A child's wrist-powered hand is anchored to the forearm by this piece. Twelve are needed a year. Datum: the arm-side rim, directly below the wrist axis; x toward the fingers, z up.

- Wrist axis at z = 7.5. The palm's two lugs have inner faces 56 mm apart.
- A 6 mm pin passes outward through each side. Its head, 8 × 5.8 × 1.6 mm, must sit flush inside and not turn.
- The palm's top rear edge, at x = 8, z = 36, must swing back 45 degrees freely.
- Wrist 42 mm wide; forearm 50 mm wide at x = −80, under 3 mm of foam.
- A cord tensioner, 33 long and 35 wide, slides in from behind on a dovetail 19 mm wide at its mouth, 3 deep, with 60 degree flanks. Its front stops at x = −34, and the cords pull it forward with 80 N. A clip behind it has barbs that spring out 0.7 mm a side at x = −69.
- One 51 mm strap holds the piece down with 66 N a side.
- Nothing behind x = −110; no sharp edges on skin.

The piece has to hold a forward pull on its top and a strap on its rims, so I make it a 4 mm arch. It is printed in PLA, standing on its rims, with support under the crown.

Two upright ears, 47.2 mm apart inside, leave room beside the 42 mm wrist and 0.4 mm to each lug. Behind them the sides flare by 5 degrees. The top is cut back to x = −16, which lets the palm swing.

A flat deck at z = 33 carries the dovetail. It is closed at the front, so the 80 N goes into solid material, and about 3.7 mm or more of crown remains below it. A short wider length takes the clip's barbs.

Each side has two slots of 55 × 3 mm, and the strap passes through the lower one. The rim bar below it is 8 × 4 mm: 66 × 55/8 = 454 N mm, or about 11 MPa. The piece's inner edges against the arm are rounded to 1 mm, and those of the strap slots to 0.5 mm.

The part in build123d (millimetres):

```python
"""Gauntlet."""

import math
from collections import namedtuple
from build123d import *

Pin = namedtuple("Pin", "d flat sides prong_l prong_t prong_h slit barb bevel", defaults=[0])  # flat: from the axis; sides: those with a prong; barb: beyond its catch
BEVEL_L, BEVEL_LEAD = 2.5, 0.6  # only for a pin with a bevelled core, whose seat has ribs; the wrist pin has none
BARB_L = 1.2
END_PLAY = 0.2
CATCH_L = 1.7
BARB_OUT = 0.2  # beyond the shank, so that a barb passes the running bores untouched and springs only at its catch
FIT = 0.15  # a side, round heads and slides
LEAD_IN = 0.3
MOUTH_W = 28
WRIST_R, LUG_T, CUFF_WALL, WRIST_GAP = 7.5, 5.5, 4, 0.4
WRIST_PIN, WRIST_HEAD, WRIST_PIN_HEAD = Pin(6, 2.7, (-1,), 11, 1.6, 4.4, 0.7, 0.45), 1.6, (8, 5.8)  # the cords bear from the front, so the prong lies behind; it is stout, as a push on the palm's side pulls at its barb
CAP_WEB = 3.5
CAP_GAP = 0.2
SKIN_R = 1  # edges and rims that meet the wearer
EAR_Y = MOUTH_W - WRIST_GAP
CUFF_WAIST, CUFF_FRONT, CUFF_TOP_REAR, CUFF_REAR = -10, -16, -86, -98  # the flare starts at the waist
CUFF_H, CUFF_R = 25, 18.5  # inside height at the waist, inside radius of the shoulders
CUFF_RISE, CUFF_FLARE, EAR_RISE = 1, 5, 50  # degrees; ahead of the waist the arch rises steeply, so that the ears stand upright
DECK_W, DECK_Z, DECK_NOSE = 33, 33, -18
WAIST_R, DECK_BLEND = 12, 3  # blends at the waist and at the deck's foot
DOVETAIL_FRONT, DOVETAIL_W, DOVETAIL_H, DOVETAIL_ANGLE = -34, 19, 3, 60  # the tensioner's way, closed at the front
STRAP_SLOT_X, STRAP_SLOT_L, STRAP_SLOT_W, STRAP_SLOT_Z = -51, 55, 3, (9.5, 17.5)
BLOCK_L = 33
CLIP_BARB = 0.7
CLIP_BARB_L = 2.2
BLOCK_REAR = DOVETAIL_FRONT - BLOCK_L
WRIST_SEATS = [Pos(0, 0, WRIST_R) * Rot(turn, 0, 0) * Pos(0, CUFF_WALL - EAR_Y, 0) for turn in (0, 180)]
WRIST_GRIP = CUFF_WALL + WRIST_GAP + LUG_T + CAP_GAP  # from a wrist pin's head to its cap
WRIST_PIN_L = WRIST_GRIP + CAP_WEB + END_PLAY + BARB_L


def tan(degrees):
    return math.tan(math.radians(degrees))


def box(x0, x1, y0, y1, z0, z1):
    return Solid.make_box(abs(x1 - x0), abs(y1 - y0), abs(z1 - z0), Plane((min(x0, x1), min(y0, y1), min(z0, z1))))


def pin_neck(pin):
    """From a pin's axis to a prong's outside, just behind the barb."""
    return pin.d / 2 + BARB_OUT - pin.barb - FIT


def pin_blank(length, head, face, pin, play=0):
    """A pin from its head's face to -Y, before it is slit. With play it is the pin's seat: the head keeps it from turning, and each prong's taper leaves a catch."""
    r, neck, lead = pin.d / 2 + play, pin_neck(pin) + play, 0 if play else LEAD_IN
    shoulder, root = BARB_L - length, pin.prong_l - length
    rib_end = shoulder + BEVEL_L + BEVEL_LEAD
    ramp = rib_end if play and pin.bevel else root  # a seat with ribs stays clear of the prong up to its catch
    with BuildPart() as blank:
        with BuildSketch():
            Polygon(*dict.fromkeys([(0, 0), (0, -length), (r - lead, -length), (r, lead - length), (r, 0)]), align=None)
        revolve(axis=Axis.Y)
        split(bisect_by=Plane.XY.offset(-pin.flat - play))
        for side in pin.sides:
            with BuildSketch():
                Polygon(*((side * x, y) for x, y in ((r + 0.05, ramp), (neck, shoulder + CATCH_L), (neck, -length), (pin.d, -length), (pin.d, ramp))), align=None)
            extrude(amount=pin.d, both=True, mode=Mode.SUBTRACT)
        if pin.bevel:
            gap = pin.prong_h / 2 + 2 * play
            apex = r - pin.prong_t - pin.slit + pin.flat - pin.bevel  # where both bevels, at 45 degrees, would meet
            for up in (1, -1):
                for y, top in ((-length, apex), (shoulder + BEVEL_L, apex), (rib_end, apex + BEVEL_LEAD)):
                    with BuildSketch(Plane.XZ.offset(-y)):
                        Polygon(*((x, up * z) for x, z in ((top - gap, gap), (pin.d, gap), (pin.d, pin.d), (top - pin.d, pin.d))), align=None)
                loft(ruled=True, mode=Mode.SUBTRACT)
        add(box(-face[0] / 2 - play, face[0] / 2 + play, 3 if play else 0, -head, -pin.flat - play, face[1] - pin.flat + play))
    return blank.part


def arch(x, half, height, r):
    """A section across X: upright legs, round shoulders and a flat crown. It reaches 1 past the rim."""
    with BuildSketch(Plane.YZ.offset(x)) as section:
        with Locations((0, -1)):
            Rectangle(2 * half, height + 1, align=(Align.CENTER, Align.MIN))
        fillet(section.vertices().group_by(Axis.Y)[-1], r)
    return section.sketch


def cuff_arch(x, wall=0):
    rise = abs(x - CUFF_WAIST) * tan(CUFF_RISE if x < CUFF_WAIST else EAR_RISE)
    return arch(x, cuff_half(x) + wall, CUFF_H + rise + wall, CUFF_R + wall)


def cuff_half(x):
    """Half the gauntlet's inside width."""
    return EAR_Y - CUFF_WALL + max(CUFF_WAIST - x, 0) * tan(CUFF_FLARE)


def dovetail(x, play=FIT, wider=0):
    """The dovetail's section at x, with its mouth at z = 0. Play comes off the flanks and floor of what slides, and its toes are blunt."""
    neck, depth = DOVETAIL_W / 2 - play + wider, DOVETAIL_H - play
    flank = depth - 4 * play
    half = [(neck, 0), *dict.fromkeys((neck + flank / tan(DOVETAIL_ANGLE), -z) for z in (flank, depth))]
    with BuildSketch(Plane.YZ.offset(x)) as section:
        Polygon(*reversed(half), *((-y, z) for y, z in half), align=None)
    return section.sketch


def cuff_body(wall=0):
    """All that lies within the gauntlet's outside or inside, with the crease at its waist blended."""
    with BuildPart() as body:
        loft([cuff_arch(x, wall) for x in (WRIST_R + 1, CUFF_WAIST, CUFF_REAR - 3)], ruled=True)
        fillet([e for e in body.edges() if abs(e.center().X - CUFF_WAIST) < 0.1 and e.center().Z > 0], WAIST_R - wall)
    return body.part


room = cuff_body()
with BuildPart() as cuff:
    add(cuff_body(CUFF_WALL))
    # The deck that carries the tensioner
    with BuildPart():
        for z, half, nose in ((DECK_Z - 9, DECK_W / 2 + 2.5, DECK_NOSE + 8), (DECK_Z, DECK_W / 2, DECK_NOSE - 9)):
            with BuildSketch(Plane.XY.offset(z)):
                with BuildLine():
                    Polyline((-42, half), (CUFF_REAR, half), (CUFF_REAR, -half), (-42, -half))
                    Spline((-42, -half), (nose, 0), (-42, half), tangents=((1, 0), (-1, 0)))
                make_face()
        loft()
    fillet([e for e in cuff.edges(Select.NEW) if e.center().X > CUFF_TOP_REAR], DECK_BLEND)
    fillet([e for e in cuff.edges() if abs(e.center().Z - DECK_Z) < 0.01 and e.center().X > CUFF_TOP_REAR], 1.5)
    add(room, mode=Mode.SUBTRACT)
    # Seen from the side: the ears, the scoop for the wrist, and the raked rear edge
    with BuildSketch(Plane.XZ) as side:
        with BuildLine():
            Polyline((CUFF_FRONT, 26), (CUFF_FRONT, DECK_Z + 1), (CUFF_TOP_REAR, DECK_Z + 1), (CUFF_TOP_REAR, DECK_Z - 4), (CUFF_REAR - 2, 0), (0, 0))
            ThreePointArc((0, 0), (WRIST_R, WRIST_R), (0, 2 * WRIST_R))
            Line((0, 2 * WRIST_R), (CUFF_FRONT + 11, 2 * WRIST_R))
            RadiusArc((CUFF_FRONT + 11, 2 * WRIST_R), (CUFF_FRONT, 26), 11)
        make_face()
        fillet(side.vertices().sort_by(Axis.X)[0], 3)
    outline = extrude(amount=40, both=True, mode=Mode.PRIVATE)
    add(outline, mode=Mode.INTERSECT)
    # All round, the edge that meets the arm is rounded.
    fillet([e for e in cuff.edges() if all(body.shell().distance_to(e @ 0.5) < 0.01 for body in (room, outline))], SKIN_R)
    # The dovetail with its lips broken, and a wider length of it in which the clip's barbs spring out
    for x, length, wider in ((CUFF_REAR, DOVETAIL_FRONT - CUFF_REAR, 0), (BLOCK_REAR - CLIP_BARB_L - CLIP_BARB - END_PLAY, CLIP_BARB_L + CLIP_BARB + 1, CLIP_BARB + 0.3)):
        extrude(Pos(0, 0, DECK_Z) * dovetail(x, 0, wider), amount=length, mode=Mode.SUBTRACT)
        mouth = DOVETAIL_W / 2 + wider + LEAD_IN
        add(box(x, x + length, -mouth, mouth, DECK_Z - 1, DECK_Z), mode=Mode.SUBTRACT)
    with BuildSketch(Plane.XZ):
        with Locations(*((STRAP_SLOT_X, z) for z in STRAP_SLOT_Z)):
            SlotOverall(STRAP_SLOT_L, STRAP_SLOT_W)
    extrude(amount=40, both=True, mode=Mode.SUBTRACT)
    fillet(cuff.edges(Select.NEW), SKIN_R / 2)
    with Locations(*WRIST_SEATS):
        add(pin_blank(WRIST_PIN_L, WRIST_HEAD, WRIST_PIN_HEAD, WRIST_PIN, FIT), mode=Mode.SUBTRACT)

result = cuff.part
```
